- Ties the two legs at one end of a conveyor stand together, near the floor; welded in.
- The legs are 60 mm square steel tubes with 3 mm walls. Their facing sides are 632 mm apart.
- Its middle lies 230 mm over the floor.
- A lengthwise beam of the same tube meets each leg at the same height, on another face.
- Load: a person pushes sideways with 500 N at belt height, 946 mm. The stand has two such leg pairs.
- Painted with the stand; 160 a year.

The push decides the section. Each of the four legs takes 125 N. If feet and rails are counted as hinges, the rung's end must hold 125 x 0.946 = 118 Nm. A 60 x 60 x 3 mm tube has a section modulus of about 11,700 mm³, so it sees some 10 MPa.

Lighter tube would do for strength. The legs' own size is kept so that the faces meet flush, the weld runs all round on equal walls, and the saw cuts legs, beams and rungs from one stock.

The length is 632 mm, cut square at both ends. It needs no holes or copes: its upper and lower walls, which take the bending, butt against the flat of the leg faces, 48 mm wide between the 6 mm corner radii. Its side walls stand over those rounded corners, where a gap opens from 0.8 to 6 mm. The outer seam is filled as a flare groove, and the inner one runs in the corner between rung and beam. The welds close the tube.

The model, in FreeCAD:

```python
"""Wide rung."""

import FreeCAD as App
import Part
from FreeCAD import Vector

WIDE = dict(belt=610)
BELT_GAP = 5
STAND = dict(tube=60, wall=3, plate=(80, 150, 6))


def rounded_bar(side, radius, length):
    """Square bar with rounded corners along z from 0."""
    bar = Part.makeBox(side, side, length, Vector(-side / 2, -side / 2, 0))
    corners = [e for e in bar.Edges if e.BoundBox.ZLength > length / 2]
    return bar.makeFillet(radius, corners)


def box_tube(side, wall, length):
    """Square tube along z from 0."""
    outer = rounded_bar(side, 2 * wall, length)
    inner = rounded_bar(side - 2 * wall, wall, length)
    return outer.cut(inner)


def half(c):
    return c["belt"] / 2 + BELT_GAP


def leg_out():
    return STAND["plate"][2] + STAND["tube"] / 2


def rung_length(c):
    return 2 * (half(c) + leg_out()) - STAND["tube"]


size = STAND
length = rung_length(WIDE)

result = box_tube(size["tube"], size["wall"], length)
Part.show(result)
```
